Two of these hold the lid of an outdoor plastic box shut against its foam seal. Each must close with a click and open with a finger, without tools, and may not shake loose. At two a box we need 40,000 a year.

Take the hinge pin's axis as datum. The pin is 2.5 mm thick and sits in the lid between two lugs 24.5 mm apart. With the lid shut, the latch has to catch a straight edge on the base. This edge faces the wall, 14.5 mm behind the axis, and is about 2 mm thick, lying from 2.5 to 4.3 mm inboard of the axis. Behind it the space is open to 8 mm inboard.

The foam pushes the lid outward all the time; reckon with 20 N on each latch. The box hangs in shade at -30 to 70 °C.

Each latch is one ABS moulding, 24 mm wide, so it turns between the lugs with 0.5 mm to spare. Its 6 mm hub has a hole that tapers from 2.9 mm at the ends to 2.7 in the middle, free on the 2.5 mm pin. The mould parts across the latch's middle.

The hook's face lies 14.5 mm behind the axis, exactly at the base's edge. At its end a bead stands up 0.9 mm and snaps in behind the edge; the arm bows to let it pass, and the bead then keeps the latch from swinging out.

Arm and hook are 2.4 mm thick. The 20 N acts 5.6 mm from the arm's middle, so the arm sees 20 × 5.6 / (24 × 2.4² / 6) = 5 MPa, which is low for a lasting load at room temperature. At 70 °C ABS keeps only about half its strength, some 20 MPa. The arm still holds at a quarter of that, but it creeps: the hook gives a few tenths of a millimetre more, and the foam, squeezed by 1.7 mm, loses that much of its squeeze.

Below the hook the arm runs on for 7.6 mm and leans outward as a finger grip.

The model, in OpenSCAD:

```openscad
// Latch. Its hook lies under the base's skirt; its bowed back springs 0.4 as the bead clicks in behind.

$fn = 96;

DRAFT = 0.5;
SKIRT_H = 10;
KNUCKLE_L = 24;
LUG_D = 6;
PIN_D = 2.5;
LATCH_Z = 4.5;
LATCH_T = 2.4;
eps = 0.01;

hook = -LATCH_Z - SKIRT_H;
inner = 1;
outer = 1 + LATCH_T;

profile = [
    [-1.7, 0], [inner, -7.5], [inner, hook + 1], [0, hook], [-4.4, hook],
    [-5.3, hook + 0.9], [-5.9, hook + 0.9], [-6.8, hook - 0.8],
    [-6.8, hook - LATCH_T], [inner, hook - LATCH_T], [3, hook - 10],
    [5, hook - 9], [outer, hook - 1], [outer, -7.2], [0.8, 0]
];

// The left-hand normal of the edge from a to b.
function normal(a, b) = [a.y - b.y, b.x - a.x] / norm(b - a);

// A counterclockwise outline with every edge moved inwards by d, its corners kept sharp.
function inset(points, d) =
    let (n = len(points))
    [for (i = [0 : n - 1])
        let (m = normal(points[(i + n - 1) % n], points[i]),
             k = normal(points[i], points[(i + 1) % n]))
        points[i] + d * (m + k) / (1 + m * k)];

// An outline that narrows from z = 0 to both ends, with sharp inside corners.
module drafted(points, height) {
    n = len(points);
    ends = inset(points, height * tan(DRAFT));
    polyhedron(
        points = concat(
            [for (p = ends) [p.x, p.y, -height]],
            [for (p = points) [p.x, p.y, 0]],
            [for (p = ends) [p.x, p.y, height]]
        ),
        faces = concat(
            [[for (i = [0 : n - 1]) i]],
            [for (k = [0, n], i = [0 : n - 1])
                [k + i, k + n + i, k + n + (i + 1) % n]],
            [for (k = [0, n], i = [0 : n - 1])
                [k + i, k + n + (i + 1) % n, k + (i + 1) % n]],
            [[for (i = [n - 1 : -1 : 0]) 2 * n + i]]
        )
    );
}

// A round lug that narrows from z = 0 to both ends.
module lug(d, height) {
    r_end = d / 2 - height * tan(DRAFT);
    rotate_extrude()
        polygon([[0, -height], [r_end, -height], [d / 2, 0], [r_end, height], [0, height]]);
}

// A cored hole that narrows from both ends to z = 0.
module pin_hole(d, height) {
    r = d / 2;
    r_mid = r - height * tan(DRAFT);
    rotate_extrude()
        polygon([
            [0, -height - eps], [r, -height - eps], [r, -height], [r_mid, 0],
            [r, height], [r, height + eps], [0, height + eps]
        ]);
}

// A plate across x with rounded corners.
module pad(y0, z0, y1, z1, x0, x1, r) {
    translate([x0, 0, 0])
        rotate([90, 0, 90])
            linear_extrude(x1 - x0)
                translate([y0 + r, z0 + r])
                    offset(r = r)
                        square([y1 - y0 - 2 * r, z1 - z0 - 2 * r]);
}

intersection() {
    difference() {
        union() {
            drafted(profile, KNUCKLE_L / 2);
            lug(LUG_D, KNUCKLE_L / 2);
        }
        pin_hole(PIN_D + 0.4, KNUCKLE_L / 2);
    }
    pad(hook - 10, -KNUCKLE_L / 2, 10, KNUCKLE_L / 2, -10, 10, r = 4);
}
```
